- Ground plate of a car scissor jack, 200,000 a year. It stands on firm, level ground and carries two lifting arms.
- The arms turn on two level cross pins, 31.5 mm apart and 29 mm above the ground. Each pin is 10 mm thick through the front support and 7.5 mm through the back one.
- At the pins the arms measure 47.5 mm over their outer faces and need about 0.3 mm a side. Their teeth sweep a radius of 18.4 mm round each pin.
- The arms leave to left and right. They swing from 5 to 58 degrees above level, and reach 14.5 mm below the line from pin to far joint.
- Each arm pushes its pin inward and down with up to 14.1 kN, shared by front and back.
- The jack stands 345 mm high when raised, and may then be pushed left or right with 5 % of its 11.8 kN load.
- Stowage allows a width of 100 mm. Damp boot, wet roads.

One pressing in 3 mm S355 does the whole job: a floor with two upright walls. It is blanked, formed, trimmed and electrocoated.

The walls stand 48.1 mm apart inside, which gives the arms 0.3 mm a side. Each takes 7.05 kN from a pin: 235 MPa on the 10 mm hole and 313 MPa on the 7.5 mm one, below the 355 MPa yield. The holes are pierced after forming, so that they line up.

In plan it is a bow-tie, 128 × 88 mm. The middle stays narrow to hold the pins close to the arms, and the feet spread for stability. A push to left or right tips it only at 64 / 345, or 19 % of the load.

The walls are 40 mm high at the pins and fall to 9 mm near the ends, where the closed arms pass over. The floor has two raised pads, 2.5 mm high, with sloped sides that the press can form.

CAD program (FreeCAD, mm):

```python
"""Base."""

import math

import FreeCAD as App
import Part
from FreeCAD import Vector

PIVOT_Z = 29
MODULE, TEETH = 3.5, 9
PITCH_R = MODULE * TEETH / 2  # also half the spacing of the rivets
PLAY = 0.3  # between walls
RIVET_PLAY = 0.1  # in holes that are pierced in line after forming
LOWER_W = 39.5
SECTOR_T = 4
BASE_T, BASE_BEND_R = 3, 3
BASE_W = LOWER_W + 2 * (SECTOR_T + PLAY + BASE_T)
BASE_L, FOOT_W, BASE_H = 128, 88, 40
WAIST_L, FLARE_R, CREST_R = 61, 10, 22
TOE_L, TOE_H, TOE_R = 7, 9, 4
PAD = [(26, 7), (56, 31)]  # corners of the floor's raised pads
PAD_H, PAD_SLOPE, PAD_CORNER, PAD_R = 2.5, 35, 7, 3
TRIM = 5  # what the pressings have to spare before they are trimmed
BASE_PIN = 10
STEP = 1.25


def polygon_face(points):
    return Part.Face(Part.makePolygon(points + points[:1]))


def rivet_holes(pin, z):
    """Holes for two shouldered rivets: the shank's in the front wall, the tail's in the back."""
    return [
        Part.makeCylinder((d + RIVET_PLAY) / 2, BASE_W, Vector(x, 0, z), Vector(0, way, 0))
        for d, way in ((pin, -1), (pin - 2 * STEP, 1))
        for x in (-PITCH_R, PITCH_R)
    ]


def pad_form(inset):
    """A pad with sloping sides and conical corners, built around the centres of its corners."""
    (x0, y0), (x1, y1) = PAD
    lean = math.atan2(y1 - y0, x1 - x0)
    rise, drop = PAD_CORNER * math.tan(lean), PAD_CORNER / math.cos(lean)
    quarter = [(x0 + PAD_CORNER, y0 + rise - drop), (x1 - PAD_CORNER, y1 - rise - drop)]
    centres = [Vector(x, y, inset) for x, y in [(x, -y) for x, y in quarter] + quarter[::-1]]

    up = Vector(0, 0, 1)
    height = up * PAD_H
    bottom_r = PAD_CORNER + inset * math.tan(math.radians(PAD_SLOPE / 2))
    top_r = bottom_r - PAD_H / math.tan(math.radians(PAD_SLOPE))
    core = polygon_face(centres).extrude(height)
    parts = []
    for i, end in enumerate(centres):
        start, following = centres[i - 1], centres[(i + 1) % len(centres)]
        along = end - start
        out = along.cross(up)
        out.normalize()
        profile = polygon_face(
            [end, end + out * bottom_r, end + out * top_r + height, end + height]
        )
        turn = math.degrees(along.getAngle(following - end))
        parts.append(profile.extrude(start - end))
        parts.append(profile.revolve(end, up, turn))
    return core.multiFuse(parts).removeSplitter()


def base_form(inset):
    """What the base's outside (inset 0) or inside (inset BASE_T) encloses before it is trimmed: a bow-tie with two pads."""
    shift = inset * math.tan(math.atan2((FOOT_W - BASE_W) / 2, (BASE_L - WAIST_L) / 2 - TOE_L) / 2)
    quarter = [
        (WAIST_L / 2 + shift, BASE_W / 2 - inset),
        (BASE_L / 2 - TOE_L + shift, FOOT_W / 2 - inset),
        (BASE_L / 2 + TRIM, FOOT_W / 2 - inset),
    ]
    half = [(x, -y) for x, y in quarter] + quarter[::-1]
    outline = [Vector(x, y, inset) for x, y in half + [(-x, -y) for x, y in half]]
    form = polygon_face(outline).extrude(Vector(0, 0, BASE_H + TRIM - inset))
    for (corner, _), radius in zip(quarter, (FLARE_R + inset, FLARE_R - inset)):
        uprights = [
            e for e in form.Edges if math.isclose(abs(e.CenterOfMass.x), corner, abs_tol=1e-4)
        ]
        form = form.makeFillet(radius, uprights)
    bends = [
        e
        for e in form.Edges
        if math.isclose(e.CenterOfMass.z, inset, abs_tol=1e-4) and abs(e.CenterOfMass.y) > 1
    ]
    form = form.makeFillet(BASE_BEND_R + BASE_T - inset, bends)

    pad = pad_form(inset)
    form = form.cut(pad).cut(pad.mirror(Vector(0, 0, 0), Vector(1, 0, 0)))
    crests = [
        e for e in form.Edges if math.isclose(e.CenterOfMass.z, inset + PAD_H, abs_tol=1e-4)
    ]
    form = form.makeFillet(PAD_R + inset, crests)
    floor = min(form.Faces, key=lambda f: f.CenterOfMass.z)
    outer = floor.OuterWire
    rims = [edge for wire in floor.Wires if not wire.isSame(outer) for edge in wire.Edges]
    return form.makeFillet(PAD_R + BASE_T - inset, rims)


half = [(BASE_L / 2, 0), (BASE_L / 2, TOE_H), (BASE_L / 2 - TOE_L, TOE_H), (WAIST_L / 2, BASE_H)]
side = polygon_face(
    [Vector(x, -FOOT_W, z) for x, z in half + [(-x, z) for x, z in half[::-1]]]
).extrude(Vector(0, 2 * FOOT_W, 0))
for z, radius in ((BASE_H, CREST_R), (TOE_H, TOE_R)):
    edges = [
        e
        for e in side.Edges
        if math.isclose(e.CenterOfMass.z, z, abs_tol=1e-4) and abs(e.CenterOfMass.y) < 1
    ]
    side = side.makeFillet(radius, edges)

result = (
    base_form(0)
    .cut(base_form(BASE_T))
    .common(side)
    .cut(rivet_holes(BASE_PIN, PIVOT_Z))
    .removeSplitter()
)
Part.show(result)
```
